A gripper's 44 mm cylinder, at up to 8 bar, needs a bottom that also lies flat on the robot's adapter, the datum for heights; angles count from jaw 1, and 1,500 are needed a year. The 64 mm body rests on it at 4.4 mm, with a seal groove 46.7 mm across and 2.3 mm high at the mouth of the bore; the piston's 20 mm hub lands on it at 4 mm with 1,100 N, its rim then at 9.4 mm, and an airway enters the bore from 8.6 mm upward. It is held by M3 threads in the body at 27.6 mm radius (25, 75, 105, 145, 215, 255, 285, 335°) and lets through M5 screws at 28.5 mm (60, 180, 300°), 4 mm pins at 28 mm (90, 270°), 6 mm switch channels from 25 mm outward (0, 240°), and air at 27.7 mm (165, 194°), which can be plugged.

Nearly everything here is round, so the cover is turned from 6061-T6 bar, drilled from the mounting face, milled for the two switch channels and hard anodised.

A 43.85 mm spigot centres it in the bore and carries an O-ring of 1.78 mm cord. The groove leaves 1.43 mm for the cord, a squeeze of 20 per cent. The spigot ends at 8.4 mm, just under the airway. Inside it a dish, 36 mm wide at its floor and 41 mm at the rim, lets air spread below the piston.

The adapter backs the 4 mm floor against the pressure and the piston's landing. Before mounting, the eight M3 screws hold 8 bar alone: 0.8 x π/4 x 46.7² = 1,370 N, or 171 N each. Their heads are countersunk 0.1 mm below the face, so the cover lies flat. The two air holes are tapped M4 right through, to take set screws as plugs.

CAD program (build123d, mm):

```python
"""Rear cover."""

import math
from build123d import *

BODY_D = 64
COVER_T = 4.4
JAW_COUNT = 3
JAW_ANGLES = tuple(360 // JAW_COUNT * k for k in range(JAW_COUNT))
SECTOR_ANGLES = tuple(a + 180 // JAW_COUNT for a in JAW_ANGLES)
EDGE = 0.3  # chamfer of edges and mouths
TAP_DRILL = {2.5: 2.05, 3: 2.5, 4: 3.3, 5: 4.2, 6: 5}
DRILL_POINT = 140
TAP_MOUTH = 0.2
BOLT_R = 28.5
BOLT_HOLE = 5.3
DOWEL_R = 28
DOWEL_ANGLES = (90, 270)
DOWEL_CLEAR = 4.5  # in the cover
SWITCH_ANGLES = (JAW_ANGLES[0], JAW_ANGLES[2])
SWITCH_X = 28
SWITCH_SLOT_W = 6
BORE_D = 44
SPIGOT_PLAY = 0.15
PORTS = {"A": (165, 9.5), "B": (194, 21)}  # angle and height
BASE_PORT_M = 4
BASE_PORT_R = 27.7
SPIGOT_D, SPIGOT_Z = BORE_D - SPIGOT_PLAY, 8.4
DISH_D, DISH_RIM_D, DISH_Z = 36, 41, 4
COVER_SCREW_M = 3
COVER_SCREW_R = 27.6
COVER_SCREW_ANGLES = (25, 75, 105, 145, 215, 255, 285, 335)
COVER_SCREW_CLEAR = 3.4
ISO10642_HEAD = 2.24  # head over thread diameter
SINK = 0.1  # countersunk heads lie so far under the face
DOWN = (Align.CENTER, Align.CENTER, Align.MAX)


def polar(r, angle):
    return r * math.cos(math.radians(angle)), r * math.sin(math.radians(angle))


def point_length(d):
    return d / 2 / math.tan(math.radians(DRILL_POINT / 2))


def countersink(d):
    """A 90 degree cone, d across at the current locations."""
    Cone(0, d / 2, d / 2, align=DOWN, mode=Mode.SUBTRACT)


def drilled(d, depth, mouth=0.0):
    """A hole with the drill's point, at the current locations."""
    Cylinder(d / 2, depth, align=DOWN, mode=Mode.SUBTRACT)
    with Locations((0, 0, -depth)):
        Cone(0, d / 2, point_length(d), align=DOWN, mode=Mode.SUBTRACT)
    if mouth:
        countersink(d + 2 * mouth)


def tapped(m, thread, depth, mouth=TAP_MOUTH):
    drilled(TAP_DRILL[m], depth)
    Cylinder(m / 2, thread, align=DOWN, mode=Mode.SUBTRACT)
    countersink(m + 2 * mouth)


def switch_slots():
    """The lengthwise slots for the switches and their leads, through cover and housing."""
    with BuildSketch() as sketch:
        with Locations(*[Rot(0, 0, a) * Pos(SWITCH_X + SWITCH_SLOT_W, 0) for a in SWITCH_ANGLES]):
            SlotCenterToCenter(2 * SWITCH_SLOT_W, SWITCH_SLOT_W)
    return sketch.sketch


r, spigot = BODY_D / 2, SPIGOT_D / 2
with BuildPart() as cover:
    with BuildSketch(Plane.XZ):
        Polygon((0, 0), (r - EDGE, 0), (r, EDGE), (r, COVER_T - EDGE),
                (r - EDGE, COVER_T), (spigot, COVER_T), (spigot, SPIGOT_Z - EDGE), (spigot - EDGE, SPIGOT_Z),
                (DISH_RIM_D / 2, SPIGOT_Z), (DISH_D / 2, DISH_Z), (0, DISH_Z), align=None)
    revolve(axis=Axis.Z)
    extrude(switch_slots(), amount=COVER_T, mode=Mode.SUBTRACT)

    base = Rot(180, 0, 0)
    with Locations(*[Pos(*polar(BOLT_R, a)) * base for a in SECTOR_ANGLES]):
        drilled(BOLT_HOLE, COVER_T, TAP_MOUTH)
    with Locations(*[Pos(*polar(DOWEL_R, a)) * base for a in DOWEL_ANGLES]):
        drilled(DOWEL_CLEAR, COVER_T, EDGE)
    with Locations(*[Pos(*polar(COVER_SCREW_R, a)) * base for a in COVER_SCREW_ANGLES]):
        drilled(COVER_SCREW_CLEAR, COVER_T)
        countersink(ISO10642_HEAD * COVER_SCREW_M + 2 * SINK)
    with Locations(*[Pos(*polar(BASE_PORT_R, a)) * base for a, _ in PORTS.values()]):
        tapped(BASE_PORT_M, COVER_T, COVER_T)

result = cover.part
```
